A hanging cage for a control cabinet is made of two flat side frames of 60 mm square tube. Their inner faces are 410 apart, and I want one cross member that joins them wherever it's needed, at eight places in each cage.

Three lie under a shelf plate, which must rest flat on them. Two tie the posts, and three sit level with the top members. Two of those top ones have a hanging plate welded under their middle. Cage and filled cabinet weigh about 235 kg together. Assume one tie may have to carry all of it at mid-length. The cage hangs indoors, among paint overspray. We need 96 of these members a year.

If the tie is 60 mm square like the frames, its faces come flush with theirs above and below. The shelf then lies flat without packing, and all eight places take the same piece. So it's a plain length of 60 x 60 x 3 hollow section in S235, 410 long, sawn square at both ends.

In the worst case 2.3 kN hangs at the middle. That's 2.3 kN x 410/4 = 236 N·m on a section modulus of 11,700 mm³, or about 20 MPa, so a 3 mm wall is ample and still easy to weld without burning through.

There are no holes. The hanging plates and the shelf are welded on, so nothing needs a position along the tie, and the welder can't fit it the wrong way round. The cut edges are broken by 0.3 mm.

The part in FreeCAD (millimetres):

```python
"""Cage tie."""

import FreeCAD as App
import Part
from FreeCAD import Vector

EDGE_BREAK = 0.3
TUBE = (60, 60, 3)
CAGE_W = 530
TIE_LENGTH = CAGE_W - 2 * TUBE[0]
section = TUBE
length = TIE_LENGTH

w, h, wall = section


def rounded_bar(w, h, radius):
    bar = Part.makeBox(w, h, length, Vector(-w / 2, -h / 2, 0))
    corners = [e for e in bar.Edges if abs(e.CenterOfMass.z - length / 2) < 1]
    return bar.makeFillet(radius, corners)


part = rounded_bar(w, h, 2 * wall).cut(rounded_bar(w - 2 * wall, h - 2 * wall, wall))
end_edges = [e for e in part.Edges if abs(e.CenterOfMass.z - length / 2) > 1]
part = part.makeChamfer(EDGE_BREAK, end_edges)

result = part
Part.show(result)
```
